In a case clamp, a carriage runs alongside its air cylinder, and this piece links the piston rod to the carriage's end. Take the lower of two M6 threads as datum, 40 mm apart one above the other in the end face of the 20 mm thick carriage: the rod's end face, with its own M6 thread, lies 110 mm further in the pushing direction, 52 mm out from that end face and 22 mm lower. The cylinder pushes with 121 N over 160 mm of travel, its 20 mm barrel must pass freely beside the carriage, the rod tolerates little side movement, and 50 clamps a year work in a splashed hall.

An L of folded mild steel reaches round the cylinder with one bend. The long leg lies flat on the carriage's end and runs on in the pushing direction, past the barrel's end; the short one crosses to the rod.

The rod pushes 49.5 mm off the long leg's middle, so this leg sees 6 N m. With 88 mm of height and 5 mm of thickness that is only 16 MPa. Stiffness decides the thickness: the bend moves sideways by about 0.17 mm, and in 3 mm sheet it would move by 0.77 mm and drag the rod across its bearing.

The height also spans the drop from the carriage's screws to the lower rod. All three holes are 6.6 mm, so the rod can find its own line before the screws are tightened. The piece is laser cut, tumbled to break its edges, and zinc plated against splashes.

CAD program (CadQuery, mm):

```python
"""Piston arm."""

import cadquery as cq

CLEAR = {3: 3.4, 4: 4.5, 5: 5.5, 6: 6.6, 8: 9, 10: 11, 12: 13.5, 16: 17.5}
CLAMP_Y = -220
CLAMP_RAM_X = 16
CLAMP_RAM_Z = 600
CARRIAGE_X = (68, 340)
CARRIAGE = 20
RAM_ARM, RAM_ARM_SHEET, RAM_ARM_Z, RAM_ARM_SCREW_Z = 120, 5, (586, 674), (622, 662)  # RAM_ARM runs in the pushing direction, from the carriage's trailing face to the rod's end face

RAM_ARM_X, RAM_ARM_Y = CARRIAGE_X[0] - RAM_ARM_SHEET, CLAMP_Y - CARRIAGE / 2 + RAM_ARM


def make_piston_arm():
    """It reaches from the carriage's end to the piston rod, so that the carriage can run beside the cylinder.
    The rod pushes toward +Y, and Z is up; the mouth of the carriage's lower thread lies at (68, -220, 622)."""
    x, y = RAM_ARM_X + RAM_ARM_SHEET, RAM_ARM_Y + RAM_ARM_SHEET
    start, end = CLAMP_Y - CARRIAGE / 2, CLAMP_RAM_X - 14
    bend = 2 * RAM_ARM_SHEET  # the inner radius is one thickness

    arm = (
        cq.Workplane("XY", origin=(0, 0, RAM_ARM_Z[0]))
        .moveTo(x, start)
        .lineTo(x, y - bend)
        .tangentArcPoint((x - bend, y), relative=False)
        .lineTo(end, y)
        .lineTo(end, RAM_ARM_Y)
        .lineTo(x - bend, RAM_ARM_Y)
        .tangentArcPoint((RAM_ARM_X, y - bend), relative=False)
        .lineTo(RAM_ARM_X, start)
        .close()
        .extrude(RAM_ARM_Z[1] - RAM_ARM_Z[0])
    )
    carriage_holes = (
        cq.Workplane("YZ", origin=(RAM_ARM_X, 0, 0))
        .pushPoints([(CLAMP_Y, z) for z in RAM_ARM_SCREW_Z])
        .circle(CLEAR[6] / 2)
        .extrude(RAM_ARM_SHEET)
    )
    rod_hole = (
        cq.Workplane("XZ", origin=(CLAMP_RAM_X, RAM_ARM_Y, CLAMP_RAM_Z))
        .circle(CLEAR[6] / 2)
        .extrude(-RAM_ARM_SHEET)
    )
    return arm.cut(carriage_holes).cut(rod_hole)


result = make_piston_arm()
```
